- Upper and lower platform of a small classroom robot car; one pattern serves both. 40,000 a year, blue, safe for children's hands.
- Datum: deck centre, castor towards −y. All in mm.
- M3 posts at (−23.2, −30.8), (25.1, −32.1) and (±20, 20). An Arduino Uno uses the first two, (20, 20) and (−7.9, 20).
- Motor plates, 1.5 thick, at x = ±22.4. Each has two 5 mm tabs spanning 15.0 at their roots, centred on y = 5.5 and tapering 0.3 per edge. They must sit without play.
- Castor: M2.5 screws at (±8.5, −45.1).
- Servo: case 22.8 × 12.2 at (5.2, 30.5), screws 27.8 apart.
- Pupils bolt on accessories with M3 screws.
- Tyres' inner faces run at x = ±47.1; length is limited to 110.
- Load: 50 N pressed on the middle.

The deck is a flat hole pattern wanted 40,000 times a year, so it is pierced and blanked from 1.5 mm 5052-H32, tumbled to remove burrs and anodised blue.

The outline is a 100 mm circle cut to 85 mm across two flats, which leaves 4.6 mm to each tyre.

The tab slots are 1.6 × 5.2 mm. Each pair measures 14.94 mm over its outer ends, so tabs spanning 15.0 mm wedge by 0.06 mm.

Holes and slots for M3 are 3.2 mm. Curved slots near the rim also take the castor's screws. The servo window is 23.3 × 12.7 mm, giving its case 0.25 mm a side. Two crosses, four rectangular side slots, a 15 mm centre hole and two 2 mm holes for the servo's screws complete the pattern.

Across the weakest line, x = 0, 29.5 mm of metal remains. Taken as a beam between the plates, it sees 50 × 44.8 / 4 / 11 mm³ = 51 MPa, plus the wedges' stress: to be tested.

CAD program (CadQuery, mm):

```python
"""Deck."""

import math

import cadquery as cq

SHEET = 1.5  # decks and motor plates
DECK_D = 100
DECK_WIDTH = 85  # across the two flats
DECK_CORNER = 1.5
CUT_R = 0.3  # corners of the punches
CENTRE_HOLE = 15
HOLE = 3.2  # holes and slots for M3, ISO 273 fine
UNO_HOLES = [(-23.2, -30.8), (25.1, -32.1), (20, 20), (-7.9, 20)]  # Arduino Uno pattern
PAIRED_HOLES = [(33, 33), (33, 12.5), (33, -12.5), (33, -33), *UNO_HOLES[2:], (15, 0), (8.5, -8.3), (23.5, -8.3), (5.5, -16.3), (26.5, -16.3)]  # at +x and -x
MIDDLE_HOLES = [47, 40, -40, -47]  # y, on the centre line
SLOTS = [(0, 16, 10), (-10, 12.5, 10), (10, 12.5, 10), (0, -23.5, 20), (-10, -32.5, 15), (10, -32.5, 15)]  # x, y, length
RIM_SLOT_R = 46
RIM_SLOT_ANGLES = (8.5, 33.5)  # from the centre line
CROSS_AT = (16, -16.3)
CROSS_BARS = [(14.4, 5.4), (4.6, 18)]
SIDE_SLOTS = [(38.2, 3, 12), (26.3, 3.2, 7)]  # x, width, length
SERVO_AT = (5.2, 30.5)
SERVO_WINDOW = (23.3, 12.7)  # 9 g micro servo (SG90): its case is 22.8 x 12.2, and hangs 15.9 under its ears
SERVO_HOLE = 2
SERVO_PITCH = 27.8
PLATE_X = 22.4  # middle planes of the motor plates, at +x and -x
PLATE_Y = 5.5  # middle of the motor plates' width
PLATE_WIDTH = 15
TAB_SLOT = (1.6, 5.2)
TAB_SLOT_R = 0.15
TAB_GRIP = 0.06  # at their roots, the two tabs span this much more than their slots


def both(x, y):
    """A place and its mirror image across the centre line."""
    return [(-x, y), (x, y)]


def on_rim(r, angle):
    """The point at radius r and an angle from the centre line."""
    return (r * math.sin(math.radians(angle)), r * math.cos(math.radians(angle)))


deck = (
    cq.Workplane("XY")
    .circle(DECK_D / 2)
    .extrude(SHEET)
    .intersect(cq.Workplane("XY").rect(DECK_WIDTH, 2 * DECK_D).extrude(SHEET))
    .edges("|Z")
    .fillet(DECK_CORNER)
)

# round holes
holes = [*UNO_HOLES[:2], *[p for x, y in PAIRED_HOLES for p in both(x, y)], *[(0, y) for y in MIDDLE_HOLES]]
servo_x, servo_y = SERVO_AT
deck = (
    deck.pushPoints([(0, 0)])
    .circle(CENTRE_HOLE / 2)
    .cutBlind(SHEET)
    .pushPoints(holes)
    .circle(HOLE / 2)
    .cutBlind(SHEET)
    .pushPoints([(servo_x - SERVO_PITCH / 2, servo_y), (servo_x + SERVO_PITCH / 2, servo_y)])
    .circle(SERVO_HOLE / 2)
    .cutBlind(SHEET)
)

# straight and curved slots
for x, y, length in SLOTS:
    deck = deck.pushPoints([(x, y)]).slot2D(length, HOLE, 90).cutBlind(SHEET)

near, far = RIM_SLOT_ANGLES
middle = (near + far) / 2
inner, outer = RIM_SLOT_R - HOLE / 2, RIM_SLOT_R + HOLE / 2
rim_slots = (
    cq.Workplane("XY")
    .moveTo(*on_rim(outer, near))
    .threePointArc(on_rim(outer, middle), on_rim(outer, far))
    .threePointArc(
        on_rim(RIM_SLOT_R, far + math.degrees(2 * math.asin(HOLE / 4 / RIM_SLOT_R))),
        on_rim(inner, far),
    )
    if False
    else cq.Workplane("XY")
    .moveTo(*on_rim(outer, near))
    .threePointArc(on_rim(outer, middle), on_rim(outer, far))
    .tangentArcPoint(on_rim(inner, far), relative=False)
    .threePointArc(on_rim(inner, middle), on_rim(inner, near))
    .tangentArcPoint(on_rim(outer, near), relative=False)
    .close()
    .extrude(SHEET)
    .mirror("YZ", union=True)
    .mirror("XZ", union=True)
)
deck = deck.cut(rim_slots)

windows = cq.Workplane("XY").pushPoints([SERVO_AT]).rect(*SERVO_WINDOW).extrude(SHEET)
for bar in CROSS_BARS:
    windows = windows.union(cq.Workplane("XY").pushPoints(both(*CROSS_AT)).rect(*bar).extrude(SHEET))
for x, width, length in SIDE_SLOTS:
    windows = windows.union(cq.Workplane("XY").pushPoints(both(x, 0)).rect(width, length).extrude(SHEET))
deck = deck.cut(windows.edges("|Z").fillet(CUT_R))

tab_pitch = PLATE_WIDTH - TAB_GRIP - TAB_SLOT[1]
tab_slots = (
    cq.Workplane("XY")
    .pushPoints(both(PLATE_X, PLATE_Y - tab_pitch / 2) + both(PLATE_X, PLATE_Y + tab_pitch / 2))
    .rect(*TAB_SLOT)
    .extrude(SHEET)
    .edges("|Z")
    .fillet(TAB_SLOT_R)
)
deck = deck.cut(tab_slots)  # the motor plates' tabs wedge against the outer ends

result = deck
```
